This panel closes the long side of a greenhouse robot's body against splashes and comes off to reach the battery and electrics.

Heights are from the deck, lengths from the panel's middle.
- The end walls' edges stand at ±580 mm, with a foam-faced bar behind each seam.
- Below, it stands on 3 mm foam. Above, the cover's foam, 10 mm wide, presses down on it. Both squeeze to 2 mm; the cover's underside is at 248 mm.
- Inside are 20 mm square posts at ±328 and ±560 mm, and a rail along the top between the inner posts, 40 mm high, its middle at 221 mm.
- A separate upright stiffener is fixed to the panel at −190 mm.
- A flush latch, body 84 × 42 mm with screws 98 mm apart, sits at the middle, 127 mm up.
- One person lifts the panel off. 60 a year.

One bent sheet does it. I use 2 mm 5052-H32, laser-cut and powder-coated: about 1.6 kg, where steel would weigh nearly 5 kg, and it doesn't rust at a scratch.

The panel is 1,159 mm long, half a millimetre short of each end wall. It runs from 2 to 246 mm above the deck, so both foams are squeezed by a third. The top edge turns in by 18 mm, which gives the cover's foam a land and stiffens the long edge.

Foam only seals if the sheet can't bow away from it. So the M4 screws go into every post, with three more into the top rail, and no gap along the top exceeds 240 mm. Two further holes hold the stiffener, which supports the long free stretch below the rail. The latch opening is 84.6 × 42.6 mm, with a hole for an M3 rivet nut on either side.

CAD program (FreeCAD, mm):

```python
"""Side wall."""

import math

import FreeCAD as App
import Part
from FreeCAD import Vector

CLEAR = {3: 3.4, 4: 4.5, 5: 5.5, 6: 6.6, 8: 9}  # clearance holes, by thread
RIVET_HOLE = {3: 5.1, 4: 6.1, 5: 7.1, 6: 9.1}
SHEET = 2
BODY_Y = 645
CORNER = 48
WALL_H = 246
WALL_RETURN = 17
SEAM_Y = BODY_Y - CORNER - WALL_RETURN
PORTAL_Y = (-560, -328, 328, 560)
WALL_SCREW_Z = (20, 126, 232)
RAIL_SCREW_Y = (-190, 50, 290)
GASKET_GAP = 2
WALL_FLANGE = 18
SERVICE_Z = 127
LATCH_BODY = (84, 42, 22)
LATCH_SCREW = 49


def holes(points, d, depth):
    """Holes that go into the piece from the XZ plane."""
    return [Part.makeCylinder(d / 2, depth, Vector(x, 0, z), Vector(0, 1, 0)) for x, z in points]


def panel(w, h, r, amount, at=(0, 0)):
    """A rectangle with round corners, extruded from the XZ plane."""
    box = Part.makeBox(w, amount, h, Vector(at[0] - w / 2, 0, at[1] - h / 2))
    corners = [e for e in box.Edges if e.BoundBox.YLength > amount / 2]
    return box.makeFillet(r, corners)


def folded(flange, top, bottom, t, width):
    """Bent sheet: a wall with a flange at its top, width wide about the YZ plane. Inside radius t."""
    x = -width / 2
    r = 2 * t  # outside radius

    def bend(radius):
        """Middle of a bend's arc."""
        s = radius * math.sqrt(0.5)
        return Vector(x, r - s, top - r + s)

    p = [
        Vector(x, flange, top),
        Vector(x, r, top),
        Vector(x, 0, top - r),
        Vector(x, 0, bottom),
        Vector(x, t, bottom),
        Vector(x, t, top - r),
        Vector(x, r, top - t),
        Vector(x, flange, top - t),
    ]
    outline = Part.Wire([
        Part.LineSegment(p[0], p[1]).toShape(),
        Part.Arc(p[1], bend(r), p[2]).toShape(),
        Part.LineSegment(p[2], p[3]).toShape(),
        Part.LineSegment(p[3], p[4]).toShape(),
        Part.LineSegment(p[4], p[5]).toShape(),
        Part.Arc(p[5], bend(t), p[6]).toShape(),
        Part.LineSegment(p[6], p[7]).toShape(),
        Part.LineSegment(p[7], p[0]).toShape(),
    ])
    return Part.Face(outline).extrude(Vector(width, 0, 0))


SIDE_SCREWS = [(y, z) for y in PORTAL_Y for z in (WALL_SCREW_Z if abs(y) == PORTAL_Y[-1] else WALL_SCREW_Z[::2])]
RAIL_SCREWS = [(y, WALL_SCREW_Z[-1]) for y in RAIL_SCREW_Y]
STIFFENER_SCREWS = [(RAIL_SCREW_Y[0], z) for z in WALL_SCREW_Z[:2]]

piece = folded(WALL_FLANGE, WALL_H, GASKET_GAP, SHEET, 2 * (SEAM_Y - 0.5))
cuts = holes(SIDE_SCREWS + RAIL_SCREWS + STIFFENER_SCREWS, CLEAR[4], SHEET)
cuts.append(panel(LATCH_BODY[0] + 0.6, LATCH_BODY[1] + 0.6, 3, SHEET, (0, SERVICE_Z)))
cuts += holes([(-LATCH_SCREW, SERVICE_Z), (LATCH_SCREW, SERVICE_Z)], RIVET_HOLE[3], SHEET)

result = piece.cut(cuts)
Part.show(result)
```
